Background: in the weld press of a strapping tool, a cam pushes a rocker down through this roller, once for each strap.
- It turns on a hardened 5 mm dowel pin, fixed in the rocker.
- The rocker's slot is 7 mm wide, and its floor lies 8 mm from the pin's axis. The cheeks beside it end in a 5 mm radius about the pin.
- The cam's axis is 18.2 mm from the pin at rest, and its hub has a radius of 6.5 mm. The cam is wider than the slot, and its lobe will be cut to suit the roller.
- The force is about 530 N, held for some seconds while the weld cools, with slow rolling before and after.
- There is a little grease and some strap dust, and no room for a bearing with its own rings that would carry this force.
- 1,000 a year.

A plain ring on the pin is enough, because it turns slowly and only a fraction of a turn at a time. At 530 N the pressure in the bore is 530 / (5 × 6.7) = 16 MPa, which greased hard steel bears at this speed.

I make it 14 mm across. That leaves 1 mm to the slot's floor, and a larger roller keeps the contact with the cam gentler and turns more easily on its pin. It also stands 2 mm proud of the cheeks, so the wide cam presses on the roller alone. The width is 6.7 mm, so it has 0.3 mm of side play in the slot. The bore is 5.04 mm, a running fit.

The cam presses on a narrow line, always with the same dwell, so a soft ring would get flats. I turn it from O1 tool steel, harden it and grind it inside and out.

CAD program (FreeCAD, mm):

```python
"""Roller."""

import FreeCAD as App
import Part
from FreeCAD import Vector

RUN = 0.04
ROLLER_R = 7
ROLLER_W = 6.7

outer = 2 * ROLLER_R
inner = 5 + RUN
length = ROLLER_W

body = Part.makeCylinder(outer / 2, length)
bore = Part.makeCylinder(inner / 2, length + 2, Vector(0, 0, -1))

result = body.cut(bore)
Part.show(result)
```
